This part closes the top of a gas meter over its electronics and sees no gas pressure. From the middle of its rim (mm, z up), it stands on a 50 × 18 body whose lip is 15.4 wide, with four barbs 4.1 wide at x ±12.5, from z 2.1 to 4, their tips at y ±8.3. Inside, boards 46.8 × 14.8 reach z 15.2 and a 28 × 13.5 display z 17.7, with its lit area, 21.7 × 10.8, centred at x -2. Three keys 4.6 square, their 6 mm flanges topping out at z 17.9, come up at (-18.3, 4.1) and (18.3, ±4.1). A 0.5 thick clear pane, 24.6 × 13.6, and a 0.25 printed film, 48.2 × 16.2, finish the top. At the +x end a tongue of the body, 10.6 wide and in line with the cover's wall, rises to z 4.9. Above it a socket 10 wide stands from z 5 to 12.4, and its plug's latch needs 3.5 of width up to z 16. Indoors, IP20, 20,000 a year.

PC-ABS bends enough for a snap fit and moulds to a clean visible face. The shell is injection moulded with 1.2 mm walls and 0.5° draft, parted at the rim, with a side core on each long side for the snap windows.

Four windows, 4.5 × 2 mm, drop over the barbs with about 0.5 mm of catch, so no screws show. The walls flex outward over the ramps, and the rim stops on the body.

At 20 mm high, the roof's underside lies at z 18.3, which is 0.6 mm above the display and 0.4 above the key flanges. A 0.3 mm recess takes the film, so its edge lies below the rim. Below it a 0.5 mm rebate holds the pane flush under the film, on a ledge round a 23 × 12 opening. The roof is 1.4 mm thick, and 0.9 under the pane.

Key holes are 5 mm square. The socket's slot runs up from the rim, so the cover lowers over the socket. A narrower notch above it clears the latch and stays open, which IP20 allows. Its sketch starts 4 mm wide at the rim, within the slot, because the draft of its sides takes 0.28 mm by z 16: that leaves 3.72 mm there for the 3.5 needed. A start of 3.7 would leave 3.42, which is 0.08 too narrow.

CAD program (build123d, mm):

```python
"""Cover."""

from build123d import *

DRAFT = 0.5
ON_FLOOR = (Align.CENTER, Align.CENTER, Align.MIN)
LENGTH, WIDTH, HEIGHT, CORNER_R = 50, 18, 45, 2
SEAM_Z = 25
SNAP_X = 12.5
SNAP_Z = 27
SNAP_W = 4.5
SNAP_H = 2
COVER_WALL = 1.2
PLAY = 0.1
LIP_H = 4
RIM = 0.7
RECESS = 0.3
ROOF = 1.4
WINDOW_X, WINDOW_L, WINDOW_W = -2, 23, 12
KEY_X = 18.3
KEY_Y = 4.1
KEY_R = 0.8
KEY_HOLE = 5
KEYS = [(-KEY_X, KEY_Y), (KEY_X, KEY_Y), (KEY_X, -KEY_Y)]  # set, up, down
PANE_L, PANE_W, PANE_T, PANE_R = 24.6, 13.6, 0.5, 0.5
CEILING_Z = HEIGHT - RECESS - ROOF
SOCKET_H = 7.4
BAY_W, LATCH_W, LATCH_Z = 10.8, 3.5, 41
BOARD_T = 1
MAIN_Z = SEAM_Z + LIP_H
SOCKET_Z = MAIN_Z + BOARD_T

top = Plane.XY.offset(HEIGHT - SEAM_Z)
with BuildPart() as cover:
    with BuildSketch():
        RectangleRounded(LENGTH, WIDTH, CORNER_R)
    extrude(amount=HEIGHT - SEAM_Z, taper=DRAFT)
    fillet(cover.edges().group_by(Axis.Z)[-1], 0.4)
    with BuildSketch():
        RectangleRounded(LENGTH - 2 * COVER_WALL, WIDTH - 2 * COVER_WALL, CORNER_R - COVER_WALL)
    extrude(amount=CEILING_Z - SEAM_Z, taper=DRAFT, mode=Mode.SUBTRACT)
    fillet(cover.edges(Select.LAST).group_by(Axis.Z)[-1], 0.4)
    # Recess for the overlay, rebate for the pane, window and key holes
    with BuildSketch(top):
        RectangleRounded(LENGTH - 2 * RIM, WIDTH - 2 * RIM, CORNER_R - RIM)
    extrude(amount=-RECESS, mode=Mode.SUBTRACT)
    with BuildSketch(top), Locations((WINDOW_X, 0)):
        RectangleRounded(PANE_L + 3 * PLAY, PANE_W + 3 * PLAY, PANE_R)
    extrude(amount=-RECESS - PANE_T, mode=Mode.SUBTRACT)
    with BuildSketch(top):
        with Locations((WINDOW_X, 0)):
            Rectangle(WINDOW_L, WINDOW_W)
        with Locations(KEYS):
            RectangleRounded(KEY_HOLE, KEY_HOLE, KEY_R)
    extrude(amount=CEILING_Z - HEIGHT, mode=Mode.SUBTRACT)
    # Snap windows
    with Locations((0, 0, SNAP_Z - SEAM_Z)), GridLocations(2 * SNAP_X, 0, 2, 1):
        Box(SNAP_W, WIDTH, SNAP_H, align=ON_FLOOR, mode=Mode.SUBTRACT)
    # Slot for the socket, and the notch over it for the plug's latch, with room for what the draft takes by its top
    with BuildSketch(Plane.YZ.offset(LENGTH / 2)):
        Trapezoid(BAY_W, SOCKET_Z + SOCKET_H + 3 * PLAY - SEAM_Z, 90 - DRAFT, align=(Align.CENTER, Align.MIN))
        Trapezoid(LATCH_W + 5 * PLAY, LATCH_Z - SEAM_Z, 90 - DRAFT, align=(Align.CENTER, Align.MIN))
    extrude(amount=-CORNER_R, mode=Mode.SUBTRACT)

result = cover.part
```
